This part carries a power circuit and passes its heat to an earthed heat sink. Take the middle of its top face as datum.

- A ceramic substrate with a 12 x 49.6 mm copper underside is soldered on top, its centre 5 mm off the datum along the length. It delivers 67 W from each of two spots. Soldering will bow the part hollow toward the sink by about 0.2 mm, and we want it slightly convex when finished.
- A plastic case stands on the top face. Its skirt surrounds the part with an opening of 91.2 x 18.4 mm, corners R1.5, and reaches 2.4 mm down without touching the sink. Silicone must run down between them.
- Two hollow rivets at ±40 mm: shoulder 9.2 mm on the top face, tail 7.4 mm through the part, flared below and not proud. Each presses down with 5 kN.

Keep it under 50 g. 100,000 a year.

Heat and solder both point to copper, half hard so that it bears the rivets. At 90.8 x 18 mm the plate leaves 0.2 mm all round for silicone. It is 3 mm thick, which holds the skirt off the sink and weighs about 40 g; 4 mm would pass 50 g.

The blank is stamped with R1.5 corners. The 7.5 mm holes leave only 1.65 mm to the ends, too little to punch, so they are drilled. Each is countersunk from below for the flared tail. The countersink is steep, 30° from the axis, and opens to only about 8.4 mm, so the sink still backs the outer part of the 9.2 mm shoulder. The shoulder's ring is 22.3 mm², so 5 kN makes 224 MPa, close to yield; the seat has to be bedded when the rivet is set.

The sink face is milled convex by 0.3 mm over the length, so about 0.1 should remain after soldering. Nickel plating follows.

The model, in OpenSCAD:

```openscad
// Baseplate. The origin is in the middle of the sink face, 3 mm below the brief's datum; z points up to the top face.

$fn = 96;

LENGTH = 93;
WIDTH = 20;
MOUNT_PITCH = 80;
MOUNTS = [[0, -MOUNT_PITCH / 2], [0, MOUNT_PITCH / 2]];
BASE_L = 90.8;
BASE_W = 18;
BASE_T = 3;
BASE_R = 1.5;
BASE_HOLE = 7.5;
BASE_CROWN = 0.3;  // convex sink face before soldering, which takes back about 0.2
FLARE_Z = 1;
FLARE_ANGLE = 30;  // the countersink is steep, so that the sink backs the bushing's seat
FOOT_Z = 6;

eps = 0.01;
rise = BASE_CROWN * pow(LENGTH / BASE_L, 2);
crown_r = (pow(LENGTH / 2, 2) + pow(rise, 2)) / (2 * rise);
crown_steps = 48;

// A flat stamping with rounded corners, lying on z = 0.
module flat(size, r, thickness) {
    linear_extrude(thickness)
        offset(r) offset(delta = -r)
            square(size, center = true);
}

// The space above the crown.
module crown() {
    arc = [for (i = [0 : crown_steps])
        let (y = LENGTH * (i / crown_steps - 0.5))
        [y, crown_r - sqrt(pow(crown_r, 2) - pow(y, 2))]];
    rotate([90, 0, 90])
        linear_extrude(2 * WIDTH, center = true)
            polygon(concat(arc, [[LENGTH / 2, FOOT_Z], [-LENGTH / 2, FOOT_Z]]));
}

// A through hole, countersunk from below.
module mount_hole() {
    r = BASE_HOLE / 2;
    rotate_extrude()
        polygon([
            [0, 0],
            [r + FLARE_Z * tan(FLARE_ANGLE), 0],
            [r, FLARE_Z],
            [r, BASE_T + eps],
            [0, BASE_T + eps]
        ]);
}

difference() {
    intersection() {
        flat([BASE_W, BASE_L], BASE_R, BASE_T);
        crown();
    }
    for (p = MOUNTS)
        translate(p) mount_hole();
}
```
